A round battery pack stands inside a sealed instrument case. This part holds it down and carries the sockets where the battery is unplugged. x and y are measured from the pack's axis.

- The pack is 147 mm in diameter and weighs 4.1 kg. Its top is flat.
- Two M6 threaded posts rise through it at x = 0, y = ±38 mm, and take wing nuts.
- Cables come up at (0, 0) and (0, −16) mm. Their plugs, up to 12 mm across, must pass when the part is lifted off.
- A socket bracket is screwed on top with two M4 countersunk screws from below, at (41, −28) and (41, 14) mm. The heads must not touch the pack.
- The case's bore is 150 mm, and narrows to 144 mm at 6 mm above the pack.
- Rough handling can press the pack upward with 160 N.
- Dry inside; the part must not short the battery. Ten a year.

A flat, insulating plate does both jobs, so I cut it from 5 mm ABS sheet with a router. A laser won't do: it melts ABS this thick, and the fumes contain hydrogen cyanide. The 5 mm thickness leaves 1 mm below the step in the case, and the 140 mm diameter also clears the narrower bore.

One slot, 13 mm wide and 29 mm long, surrounds both cable positions. Either plug passes through it, so the plate lifts off without any cable being cut or unthreaded.

The slot and the two 6.6 mm post holes lie on the same line, which is the weakest section. Half of the 160 N acts about 30 mm from it: 2.4 N m on some 407 mm³ is 6 MPa, a small part of what ABS bears.

The two bracket holes are 4.5 mm, countersunk to 9 mm from below, so the screw heads lie flush and the plate rests flat on the pack. They are drilled in a jig after cutting.

The model, in FreeCAD:

```python
"""Battery plate."""

import FreeCAD as App
import Part
from FreeCAD import Vector

M6_HOLE = 6.6
PACK_CHANNEL = 13
PACK_POST_Y = 38
PACK_LEAD_Y = -16
PACK_PLATE_D = 140
PACK_PLATE_T = 5
PANEL_AT = (30, -7)
PANEL_HOLES, M4_HOLE, M4_SINK_D = [(11, -21), (11, 21)], 4.5, 9
PANEL_SCREWS = [(PANEL_AT[0] + x, PANEL_AT[1] + y) for x, y in PANEL_HOLES]


def disc(diameter, x=0, y=0):
    return Part.Face(Part.Wire(Part.makeCircle(diameter / 2, Vector(x, y, 0))))


def battery_plate_outline():
    """The slot passes both plugs when the plate is lifted off."""
    r = PACK_CHANNEL / 2
    slot = Part.Face(Part.Wire([
        Part.LineSegment(Vector(r, PACK_LEAD_Y, 0), Vector(r, 0, 0)).toShape(),
        Part.Arc(Vector(r, 0, 0), Vector(0, r, 0), Vector(-r, 0, 0)).toShape(),
        Part.LineSegment(Vector(-r, 0, 0), Vector(-r, PACK_LEAD_Y, 0)).toShape(),
        Part.Arc(Vector(-r, PACK_LEAD_Y, 0), Vector(0, PACK_LEAD_Y - r, 0), Vector(r, PACK_LEAD_Y, 0)).toShape(),
    ]))
    posts = [disc(M6_HOLE, 0, y) for y in (PACK_POST_Y, -PACK_POST_Y)]
    return disc(PACK_PLATE_D).cut([slot] + posts).Faces[0]


plate = battery_plate_outline().extrude(Vector(0, 0, PACK_PLATE_T))
for x, y in PANEL_SCREWS:
    at = Vector(x, y, 0)
    plate = plate.cut(Part.makeCylinder(M4_HOLE / 2, PACK_PLATE_T, at))
    # 90 degree countersink, as deep as its radius
    plate = plate.cut(Part.makeCone(M4_SINK_D / 2, 0, M4_SINK_D / 2, at))

result = plate
Part.show(result)
```
